The hinged lid of a pool robot is a frame with this panel set in it. Shut, it covers the dirt basket and keeps it down. mm from the floor at mid-wheelbase; x rearward, z up.

- Frame opening, near z 240: rear edge x 124.6, sides y ±114.6, corners about 25.
- Front edge: 3.4 behind the fixed canopy, which ends at x 29 up to y ±100 and from there slants forward, to x 11 at y ±130. From y ±113 outward the canopy has a lip under this gap.
- Fixed deck: x up to 54, y ±92, rear corners 52, top z 243. A ledge round it lies at z 230.5 and reaches 2.6 out. Leave 2 around the deck. Beside it stand walls from y ±95.8 to ±98.2, which reach back to x 36 at their foot and curve forward to x 30 at the roof; the floor between them and the deck is level with the ledge.
- Outer surface: flush with a roof of radius 215 about x −8, z 49, falling 20 toward y ±170.
- Hinge arms: ST2.9 screws from below, x 36.5, y ±109, z 203.
- Frame ears: the same, x 114, y ±95, z 197.
- Basket handle: top z 217, x 104.5, y ±52.
- The pump should draw through the basket, not past the lid.
- Sunlight, chlorine. 20,000 yearly.

This is a curved U round the deck, 2.5 mm thick, moulded in ASA for the sun. It leaves 0.3 mm to the frame and 2 mm to the deck.

The gaps matter because the pump would draw clean water through them. Flanges hang down along the frame and round the deck. The inner one ends 0.5 mm above the deck's ledge, which makes a narrow, bent path. In front, the panel alone would leave the 3.4 mm gap to the canopy open from y ±98 to ±113: about 50 mm² a side, and the two together would let in as much as the whole slit round the deck. A flange there would strike the canopy as the lid opens, so I ask the canopy's designer to carry its lip inward from y ±113 to ±98.6, 0.5 mm below the panel and reaching 3.6 mm back from the canopy's edge. That leaves about 10 mm² a side. The lip reaches no further, so that the posts for the arms clear it as the lid swings up.

Two ribs at y ±40 run over the basket handle with 0.3 mm to spare, so the shut lid keeps the basket from rising.

The screws sit far below the roof, so they need long posts. Those for the arms are nearly 50 mm tall. I core them from the outside as well, which keeps their walls thin. The cost is two small holes, about 4 mm across, in the visible face. Short ribs stiffen the outer flange between the posts, and a shallow rib runs round the middle.

The model, in build123d:

```python
"""Lid panel."""

import functools
import math
from build123d import *

DRAFT = 0.6
COVER_WALL = 2.5
PLAY = 0.3
PILOT = 2.3
BOSS = 6.5
CROWN_X, CROWN_Z, CROWN_R, CROWN_DROP, CROWN_HALF = -8, 49, 215, 20, 170
SEAM, SEAM_GAP = [(29, 100), (11, 130)], 3.4  # x, y of the joint between cover and lid, set back beside the deck for the lid to clear
DECK_BASE = 228
DECK_X = (-70, 54)
DECK_HALF = 92
DECK_R = (32, 52)
POCKET_Y = (95.8, 98.2)
ARM_X = 36.5
ARM_SCREW_YS = (109, 133)
ARM_SEAT = 203
LID_PANEL_X, LID_PANEL_HALF, LID_PANEL_R, LID_FLANGE = 124, 114, 24, 9
EAR = (114, 95)
EAR_SEAT = 197
HOLD_RIB_Y, CREASE = 40, (104, 88, 40)  # rear, half width and corner of the crease in the panel
BASKET_SEATED = (63.5, 0, 22)
HANDLE_X = 41
HANDLE_SEAT = 175
HANDLE_H = 20


def slope(angle):
    return math.tan(math.radians(angle))


def polar(r, angle):
    return r * math.cos(math.radians(angle)), r * math.sin(math.radians(angle))


def slab(x0, x1, y0, y1, z0, z1):
    return Solid.make_box(x1 - x0, y1 - y0, z1 - z0, Plane((x0, y0, z0)))


def outline(x0, x1, y0, y1, r, z, grow=0.0):
    """A rectangle with round corners at height z; r may be (front, rear)."""
    x0, x1, y0, y1 = x0 - grow, x1 + grow, y0 - grow, y1 + grow
    if not r:
        return Wire.make_polygon([(x0, y0, z), (x1, y0, z), (x1, y1, z), (x0, y1, z)])
    front, rear = (v + grow for v in (r if isinstance(r, tuple) else (r, r)))
    corners = [(x1 - rear, y0 + rear, rear), (x1 - rear, y1 - rear, rear), (x0 + front, y1 - front, front), (x0 + front, y0 + front, front)]
    arcs = [[Vector(x, y, z) + Vector(*polar(radius, 90 * k - 90 + a)) for a in (0, 45, 90)] for k, (x, y, radius) in enumerate(corners)]
    return Wire([edge for k, arc in enumerate(arcs) for edge in (Edge.make_three_point_arc(*arc), Edge.make_line(arc[2], arcs[(k + 1) % 4][0]))])


def drafted(x0, x1, y0, y1, z0, z1, r=0, draft=DRAFT, grow=0.0):
    """A block of these sizes at z0 that narrows toward z1; a negative draft widens it."""
    if not draft:
        return Solid.extrude(Face(outline(x0, x1, y0, y1, r, z0, grow)), (0, 0, z1 - z0))
    return Solid.make_loft([outline(x0, x1, y0, y1, r, z0, grow), outline(x0, x1, y0, y1, r, z1, grow - abs(z1 - z0) * slope(draft))], ruled=True)


def turned(at, way, profile):
    """A solid of revolution from (radius, distance along way)."""
    return Plane(at, z_dir=way) * Solid.revolve(Face(Wire.make_polygon([(r, 0, h) for r, h in profile])), 360, Axis.Z)


def peg(at, way, d, length, draft=DRAFT):
    """A round pin or hole, d across at its start, that narrows along way; a negative draft widens it."""
    return turned(at, way, [(0, 0), (d / 2, 0), (d / 2 - length * slope(draft), length), (0, length)])


def bore(at, way, d, depth, lead=0.4, draft=0.0):
    """A hole with a lead-in chamfer at its mouth."""
    return turned(at, way, [(0, 0), (d / 2 + lead, 0), (d / 2, lead), (d / 2 - depth * slope(draft), depth), (0, depth)])


def pilot(at, way, depth, d=PILOT):
    """The cored hole of a thread-forming screw."""
    return bore(at, way, d, depth, 0.3, DRAFT)


def paired(*shapes):
    """Features of the right side with their twins on the left."""
    return [*shapes, *(shape.mirror(Plane.XZ) for shape in shapes)]


UP = (0, 0, 1)
RIGHT = (0, 1, 0)
FAR = 400


@functools.cache
def crown(inset=0.0):
    """The barrel that roofs the body."""
    top, edge = CROWN_Z + CROWN_R - inset, CROWN_Z + CROWN_R - CROWN_DROP - inset
    arc = Edge.make_three_point_arc((CROWN_X, -CROWN_HALF, edge), (CROWN_X, 0, top), (CROWN_X, CROWN_HALF, edge))
    ends = Wire.make_polygon([arc @ 1, (CROWN_X, CROWN_HALF, CROWN_Z), (CROWN_X, -CROWN_HALF, CROWN_Z), arc @ 0], close=False)
    axis = Axis((CROWN_X, 0, CROWN_Z), RIGHT)
    return Solid.revolve(Face(Wire([arc, *ends.edges()])).rotate(axis, -100), 200, axis)


def behind_seam(gap=0.0):
    """All that lies on the lid's side of the joint with the front cover."""
    right = [(x + gap, y) for x, y in SEAM] + [(SEAM[-1][0] + gap, FAR), (FAR, FAR)]
    return Solid.extrude(Face(Wire.make_polygon([(x, y, 0) for x, y in right] + [(x, -y, 0) for x, y in right[::-1]])), (0, 0, FAR))


def deck_plan(z0, z1, grow=0.0, draft=0.0):
    return drafted(*DECK_X, -DECK_HALF, DECK_HALF, z0, z1, DECK_R, draft, grow)


def lid_panel_plan(grow=0.0, draft=0.0):
    return drafted(-40, LID_PANEL_X, -LID_PANEL_HALF, LID_PANEL_HALF, 270, 170, LID_PANEL_R, draft, grow)


def post_cores():
    """The tall posts of the arms are cored from the outside."""
    return paired(peg((ARM_X, ARM_SCREW_YS[0], ARM_SEAT + 15.5), UP, 3.4, 40, -DRAFT))


within = crown(COVER_WALL / 2)
plan = lid_panel_plan(2 * PLAY, DRAFT)
blank = (plan & behind_seam(SEAM_GAP)) - deck_plan(170, 270, 2)
with BuildPart() as panel:
    add((blank & crown()) - crown(COVER_WALL))
    # flanges along the frame and round the deck, which keep the water from passing the basket by
    outer = (plan - lid_panel_plan(-3, -DRAFT)) & slab(ARM_X, FAR, -FAR, FAR, 0, FAR)
    add(((outer & within) - crown(LID_FLANGE)).cut(*paired(slab(EAR[0] - 8, FAR, EAR[1] - 8, EAR[1] + 8, 0, FAR))))
    front, low = SEAM[0][0] + SEAM_GAP, DECK_BASE + COVER_WALL + 0.5
    inner = [deck_plan(262, low, 4.7, DRAFT) & drafted(front, FAR, -FAR, FAR, 262, low), drafted(front, front + 2.4, 0.3 - POCKET_Y[0], POCKET_Y[0] - 0.3, 262, low)]
    add([(flange - deck_plan(262, low, 2.1, -DRAFT)) & within for flange in inner])
    # posts for the arms and ears, and ribs that stiffen the flange between them
    for (x, y), z, depth in (((ARM_X, ARM_SCREW_YS[0]), ARM_SEAT, 14), (EAR, EAR_SEAT, 24)):
        add(paired(peg((x, y, z), UP, BOSS, 60, -DRAFT) & within))
        add(paired(pilot((x, y, z), UP, depth) & crown(COVER_WALL)), mode=Mode.SUBTRACT)
    add(post_cores(), mode=Mode.SUBTRACT)
    add(paired(*((drafted(x - 1, x + 1, LID_PANEL_HALF - 14, LID_PANEL_HALF - 1.5, 255, 200) & within) - crown(LID_FLANGE - 1) for x in (58, 84))))
    # ribs that keep the basket down by its handle, and the crease round the middle
    x, z = BASKET_SEATED[0] + HANDLE_X, BASKET_SEATED[2] + HANDLE_SEAT + HANDLE_H + PLAY
    add(paired(drafted(x - 8, LID_PANEL_X - 1.5, HOLD_RIB_Y - 0.9, HOLD_RIB_Y + 0.9, z, 240, draft=-DRAFT) & within))
    rear, half, r = CREASE
    crease = drafted(0, rear, -half, half, 200, 270, r, 0, 0.8) - drafted(0, rear, -half, half, 200, 270, r, 0, -0.8)
    add((crease & slab(DECK_X[1] + 10, FAR, -FAR, FAR, 0, FAR) & within) - crown(COVER_WALL + 0.8))

result = panel.part
```
